A steel mast is bolted down on the floor of an open bay, and the space under that floor must stay dry. This piece goes between them, so that no bolt pierces the 20 mm floor, to which it is welded. The mast's flange is 450 mm across and 25 mm thick, with twelve clearance holes for M20 on a 390 mm circle, the first at 15° from the vehicle's cross axis. From the mast's axis, the bay's front wall is 300 mm away and its bend begins at 240 mm. If the stays go slack, waves bend the mast's foot with about 17 kN m. Salt water stands in the bay; three pieces are made a year.

The threads have to be in this pad, not in the floor. It is a disc of S355 plate, 450 mm across like the flange, which stays 15 mm clear of the bend in front.

Twelve M20 threads lie on the 390 mm circle. With slack stays the most loaded bolt sees 4 × 17 / (12 × 0.39) = 14.5 kN, little for an M20. The disc is 30 mm thick: an M20 × 45 bolt passes the 25 mm flange and holds in 20 mm of thread, with 10 mm to spare below its tip.

The holes go right through, so they are simple to drill and tap. The seal weld round the rim and the unbroken floor beneath close them against the dry space.

The part in CadQuery (millimetres):

```python
"""Mast pad."""

import cadquery as cq

MAST_FLANGE_D = 450
MAST_PAD_T = 30

result = (
    cq.Workplane("XY")
    .circle(MAST_FLANGE_D / 2)
    .extrude(MAST_PAD_T)
    .faces(">Z")
    .workplane()
    .polarArray(390 / 2, 15, 360, 12)
    .hole(20)
)
```
